Close the rear end of a robot's box-shaped hull. Twenty a year.

Datum: middle of the lower edge, outer face; y right seen from behind, z up.

- Side plates 344 mm apart, floor at z 0, deck at z 116. M4 screws enter 5 mm in from the outer face: deck y ±40, ±120; floor y ±81, ±140; sides z 22, 58, 94.
- A 132 × 84 mm battery, underside at z 6, slides out through the wall.
- Its hatch: M5 at y ±81, z 20 and 74. It seals on a flat band 150 mm wide, z 0 to 97.
- Three 22 mm panel devices at z 82, y 139, −103, −140, with 14 mm threaded necks and 6 mm nuts.
- Two M16 glands from inside, thread 8 mm long, at y 100, z 78 and 103.

A 5 g jolt puts 300 N of battery on the hatch. Rain and mud outside.

Screws enter this wall from all four edges, so it needs thickness there, while the panel devices want it thin. I mill it from 10 mm 6061-T6 plate, which leaves 3 mm of metal each side of an M4 thread.

At 10 mm the panel nuts would not go on: 10 + 6 = 16 mm against a 14 mm neck. Each 22.3 mm hole therefore has a 34 mm recess from inside that leaves 4 mm, and neck and nut then need only 10 mm.

The battery's opening is 134 × 86 mm, 1 mm clear all round, with 7 mm corner radii. The hatch's M5 threads run through the full 10 mm, and the 300 N jolt is 75 N a screw.

Two pockets in the lower corners, also down to 4 mm, take out about 84 g. They stop short of the floor screws' holes. The outer face stays flat for the seal.

The model, in CadQuery:

```python
"""Rear wall. x points to the rear. The brief's datum lies at x = 728, y = 0, z = 76 here."""

import math
import cadquery as cq

BACK_X = 728
HULL_Y, SIDE_T, WALL_T, SKIN = 186, 14, 10, 4
BELLY_Z, DECK_Z, DECK_T, FLOOR_T = 76, 200, 7.94, 3.04
IN_Y, TOP_Z = HULL_Y - SIDE_T, DECK_Z - DECK_T
BAY_Z = BELLY_Z + 17
BATTERY = ((-66, 66), (82, 166))  # slides out through the rear wall
DOOR_SCREW_Y = 81
MAST_LEAD = (100, 179)
AERIAL_LEAD = (100, 154)
GLAND_D = 16
PANEL_Z, STOP_Y, SWITCH_Y, SOCKET_Y, PANEL_HOLE = 158, 139, -103, -140, 22.3  # IEC 60947-5-1 22 mm holes
PITCH = {3: 0.5, 4: 0.7, 5: 0.8, 6: 1, 8: 1.25}


def grid(ps, qs):
    return [(p, q) for p in ps for q in qs]


def both(a):
    return -a, a


def slab(x, y, z, r=0):
    """A box between limits, its edges along one axis rounded."""
    box = cq.Workplane("XY", origin=(x[0], y[0], z[0])).box(x[1] - x[0], y[1] - y[0], z[1] - z[0], centered=False)
    return box.edges("|X").fillet(r) if r else box


def hole(d, span, points):
    return cq.Workplane("YZ", origin=(span[0], 0, 0)).pushPoints(points).circle(d / 2).extrude(span[1] - span[0])


def thread_depth(d, length, grip, sink=0):
    return math.ceil(length + sink - grip + 1.5 * PITCH[d])


def tapped(face, points, d, depth, way):
    """Threads at their major diameter, and the tap drill's hole below them; way: 1 along the face's normal, -1 against it."""
    drill = round(d - PITCH[d] + 0.01, 1)
    threads = face.pushPoints(points).circle(d / 2).extrude(way * depth)
    return threads.union(face.pushPoints(points).circle(drill / 2).extrude(way * (depth + 2 * PITCH[d])))


BACK_MID = BACK_X - WALL_T / 2
DECK_POINTS = [(0, y) for y in (-120, -40, 40, 120)]
FLOOR_POINTS = [(0, y) for y in (*both(DOOR_SCREW_Y), *both(140))]
SIDE_POINTS = [(0, z) for z in (98, 134, 170)]
PANEL_POINTS = grid((STOP_Y, SWITCH_Y, SOCKET_Y), (PANEL_Z,))

span = (BACK_X - WALL_T, BACK_X)
pocket_span = (span[0], BACK_X - SKIN)

wall = slab(span, both(IN_Y), (BELLY_Z, TOP_Z))
for y in ((-154, -90), (90, 154)):
    wall = wall.cut(slab(pocket_span, y, (BAY_Z, 134), 7))

# battery way
play = 1
(y0, y1), (z0, z1) = BATTERY
wall = wall.cut(slab(span, (y0 - play, y1 + play), (z0 - play, z1 + play), 6 + play))

wall = wall.cut(hole(PANEL_HOLE, span, PANEL_POINTS))
wall = wall.cut(hole(34, pocket_span, PANEL_POINTS))
wall = wall.cut(hole(GLAND_D, span, [MAST_LEAD, AERIAL_LEAD]))

# deck, floor and side screws
top = cq.Workplane("XY", origin=(BACK_MID, 0, TOP_Z))
wall = wall.cut(tapped(top, DECK_POINTS, 4, thread_depth(4, 16, DECK_T), -1))
bottom = cq.Workplane("XY", origin=(BACK_MID, 0, BELLY_Z))
wall = wall.cut(tapped(bottom, FLOOR_POINTS, 4, thread_depth(4, 12, FLOOR_T), 1))
for way in (-1, 1):
    side = cq.Workplane("XZ", origin=(BACK_MID, way * IN_Y, 0))
    wall = wall.cut(tapped(side, SIDE_POINTS, 4, thread_depth(4, 20, SIDE_T, 4.5), way))

# door screws
wall = wall.cut(hole(5, span, grid(both(DOOR_SCREW_Y), (96, 150))))

result = wall
```
